- Joins two folding propeller blades to a drone's motor. Four an aircraft, 1,200 a year; it must serve both directions of rotation.
- Datum: motor's flat top, on the axis; z up, x toward a blade (mm).
- Motor: 20 mm pilot, 4 high; M4 threads on a 32 mm circle, at 45° to x.
- Blades turn about x = ±39. Roots lie from z 10.5 to 22.5, with a 21 mm radius about the pivot; bush bore 12, chamfered 0.5. Below each is a 0.5 mm shim with a 14 mm bore.
- A strap at z 23.2 to 27.2, with 10 mm eyes, ties the two pivots together above the blades. An M6 screw with a washer holds it down at each pivot.
- Pull of each blade: 9.9 kN at 4,300 rpm; torque 19 N m.
- Blades must swing past 120° each way. Rain and spray.

The blade's pull decides this part. Each blade turns on a spigot of 11.95 mm, bored and tapped M6. Standing free, it would see 9,900 x 6.5 mm / 157 mm³ = 410 MPa at its root. So a 10 mm peg on its end sits in the strap, which props it; the root then sees about 185 MPa. That still calls for 7075-T6, milled from bar.

Flapping makes the load alternate, so the root has a 1 mm fillet. It fits inside the shim's wide bore and the bush's chamfer, and costs no height.

The plate is 5 mm thick, with a 26 mm post under each blade. The four M4 screws sit in the lobes of a crown 4 mm high, with their heads sunk in it. The crown ends at z 9, so folding roots pass 1.5 mm above it.

A 20 mm bore centres the hub on the pilot. The plan is symmetrical, so one hub suits both rotations.

The part in build123d (millimetres):

```python
"""Hub. Z = 88 here is the motor's flat top, the brief's z 0."""

from functools import cache
from math import cos, hypot, radians, sin
from build123d import *

SIDES = (1, -1)
CLEAR = {3: 3.4, 4: 4.5, 5: 5.5, 6: 6.6, 8: 9}  # ISO 273 clearance holes
BREAK = 0.5  # lead-in at bores and spigots
MOTOR_Z1 = 88
SHAFT_HEAD_D = 20
HUB_PCD, HUB_BOSS_D, HUB_POST_D, HUB_PLATE, HUB_POST_H = 32, 44, 26, 5, 10
HUB_CROWN, HUB_LOBE_D, HUB_WELL_D = 4, 11, 8
HUB_SPIGOT_D, HUB_PEG_D, HUB_PEG_H = 12, 10, 3.7
HUB_ROOT_R = 1  # the fillet at a spigot's root, which lies inside the shim and the chamfer of the blade's bush
BLADE_PIVOT = 39
BLADE_ROOT_T = 12
SHIM_T = 0.5
WAVE_GAP = 0.7
BLADE_Z = MOTOR_Z1 + HUB_POST_H + SHIM_T
STRAP_Z = BLADE_Z + BLADE_ROOT_T + WAVE_GAP
Z = Vector(0, 0, 1)


def polar(r, angle):
    return r * cos(radians(angle)), r * sin(radians(angle))


def ring(d, count, start=0):
    return [polar(d / 2, start + 360 * k / count) for k in range(count)]


def facing(at, normal, x_dir=None):
    return Location(Plane(at, x_dir, normal) if x_dir else Plane(at, z_dir=normal))


def turned(*profile):
    """A solid of revolution about Z through (radius, z) corners."""
    with BuildPart() as part:
        with BuildSketch(Plane.XZ):
            Polygon(*profile, align=None)
        revolve(axis=Axis.Z)
    return part.part


def rod(place, d, low, high):
    return place * Pos(0, 0, min(low, high)) * Solid.make_cylinder(d / 2, abs(high - low))


def lead_in(place, d, size=BREAK):
    """The chamfer at the mouth of a hole that runs along -Z of the place."""
    return place * Pos(0, 0, -size) * Solid.make_cone(d / 2, d / 2 + size, size)


def holes(places, d, depth):
    """Holes that run along -Z of each place."""
    return [rod(p, d, -depth, 0.01) for p in places]


def spots(points, z, normal=Z):
    return [facing((x, y, z), normal) for x, y in points]


HUB_SCREWS = ring(HUB_PCD, 4, 45)
BLADE_PIVOTS = [(k * BLADE_PIVOT, 0) for k in SIDES]


@cache
def make_hub():
    """Each blade swings on a spigot, whose peg sits in the strap: post and strap share the blade's pull. The screws are sunk in the lobes of its crown."""
    with BuildPart() as hub:
        with BuildSketch(Plane.XY.offset(MOTOR_Z1)) as plan:
            SlotCenterToCenter(2 * BLADE_PIVOT, HUB_POST_D)
            Circle(HUB_BOSS_D / 2)
            fillet([v for v in plan.vertices() if abs(v.X) < HUB_BOSS_D / 2 and abs(abs(v.Y) - HUB_POST_D / 2) < 0.01], 8)
        extrude(amount=HUB_PLATE)
        with BuildSketch(Plane.XY.offset(MOTOR_Z1 + HUB_PLATE)) as crown:
            Circle(HUB_PCD / 2)
            with Locations(*HUB_SCREWS):
                Circle(HUB_LOBE_D / 2)
            fillet([v for v in crown.vertices() if abs(hypot(v.X, v.Y) - HUB_PCD / 2) < 0.01 and abs(v.Y) > 1], 4.5)
        extrude(amount=HUB_CROWN)
        add(holes(spots(HUB_SCREWS, MOTOR_Z1 + HUB_PLATE + HUB_CROWN), HUB_WELL_D, HUB_CROWN), mode=Mode.SUBTRACT)
        add([rod(Pos(*p), HUB_POST_D, MOTOR_Z1, MOTOR_Z1 + HUB_POST_H) for p in BLADE_PIVOTS])
        add([rod(Pos(*p), HUB_SPIGOT_D - 0.05, MOTOR_Z1, STRAP_Z) for p in BLADE_PIVOTS])
        fillet([wire.edge() for top in hub.faces().filter_by(Plane.XY).group_by(Axis.Z)[-2] for wire in top.inner_wires()], HUB_ROOT_R)
        peg, top = HUB_PEG_D / 2 - 0.015, STRAP_Z + HUB_PEG_H
        add([Pos(*p) * turned((0, STRAP_Z), (peg, STRAP_Z), (peg, top - BREAK), (peg - BREAK, top), (0, top)) for p in BLADE_PIVOTS])
        Hole(SHAFT_HEAD_D / 2)
        add(lead_in(facing((0, 0, MOTOR_Z1), -Z), SHAFT_HEAD_D), mode=Mode.SUBTRACT)
        with Locations(*HUB_SCREWS):
            Hole(CLEAR[4] / 2)
        with Locations(*BLADE_PIVOTS):
            Hole(3)
    return hub.part


result = make_hub()
```
